Two tubes run along the sides of a folding treadmill's deck and carry its platform. Distances are measured back from the front hinge axis.

- Inner face 320 mm from the middle; top face 12.7 mm below the hinge axis.
- Front: a hinge plate is welded on, and the tube ends at 90 mm. Rear: legs carry the deck at 1415 mm.
- Platform screws go into M6 rivet nuts (9 mm holes) in the top at 135, 555, 1035 and 1450 mm. Up to 1.7 kN acts at any one of them.
- A guide for the rear roller is welded on top, from 1550 to 1601 mm.
- Cross tubes 25.4 mm high join the two sides. They must pass under the walking belt's lower run, which is 14.3 mm below the tube's top.
- The plastic rear cap slopes upward to the rear at about 45 degrees from 1570 mm; one 4.2 mm screw holds it at 1510 mm, from below.
- 20,000 a year.

The belt's return run sets the height. With the cross tubes flush with the underside, a 38.1 mm tube would put their tops 1.6 mm into the belt. At 50.8 mm they clear it by 11 mm.

Strength agrees. The worst load is 1.7 kN at the rivet nut 555 mm from the hinge, over a 1415 mm span: about 570 Nm. A 50.8 x 25.4 x 2 mm tube on edge, weakened by its 9 mm hole, sees about 200 MPa. That is below S235's yield, and on the compressed side. The platform spreads the load over more than one screw, which lowers it further.

The rear end is mitred at 45 degrees. The top runs on to 1606 mm to support the roller's guide, while the bottom stops at 1556 mm, inside the sloping cap.

It is stock tube, sawn, with its holes drilled in one jig, then welded and powder coated. The cap's screw cuts its own thread in a 3.4 mm hole.

The model, in CadQuery:

```python
"""Deck tube, centred on x = 0 and z = 0. Y runs forward, and the front hinge axis is at y = 1635."""

import cadquery as cq

SIDES = (-1, 1)
DECK_BOX = dict(type="box", w=50.8, h=25.4, wall=2, r=4)
PILOT = 3.4
DECK_IN = 320
DECK_REAR = 54
DECK_FRONT = 1545
DECK_X = DECK_IN + DECK_BOX["h"] / 2
DECK_CROSS_YS = (300, 700, 1470)
CUSHION_YS = (185, 600, 1080, 1500)
KEEL_FRONT = DECK_CROSS_YS[0] - 15
CAP_SCREWS = [(s * x, y) for s in SIDES for x, y in ((DECK_X, 125), (120, KEEL_FRONT + 7))]


def bar(stock, length, inset=0):
    """A solid bar along Y with the stock's rounded outline, drawn in by inset."""
    return (
        cq.Workplane("ZX")
        .rect(stock["w"] - 2 * inset, stock["h"] - 2 * inset)
        .extrude(length)
        .edges("|Y")
        .fillet(stock["r"] - inset)
    )


def holes(points, z, d, depth):
    """Cutters for holes from these points at height z; a negative depth goes down."""
    return cq.Workplane("XY", origin=(0, 0, z)).pushPoints(points).circle(d / 2).extrude(depth)


tube = bar(DECK_BOX, DECK_FRONT).cut(bar(DECK_BOX, DECK_FRONT, DECK_BOX["wall"]))

# 45 degree mitre at the rear end
reach = 2 * DECK_BOX["w"]
mitre = (
    cq.Workplane("YZ")
    .polyline([(DECK_REAR - reach, reach), (DECK_REAR - reach, -reach), (DECK_REAR + reach, -reach)])
    .close()
    .extrude(DECK_BOX["h"], both=True)
)
tube = tube.cut(mitre)

tube = tube.cut(holes([(0, y) for y in CUSHION_YS], DECK_BOX["w"] / 2, 9, -4))  # for rivet nuts
tube = tube.cut(holes([(0, CAP_SCREWS[0][1])], -DECK_BOX["w"] / 2, PILOT, 4))

result = tube
```
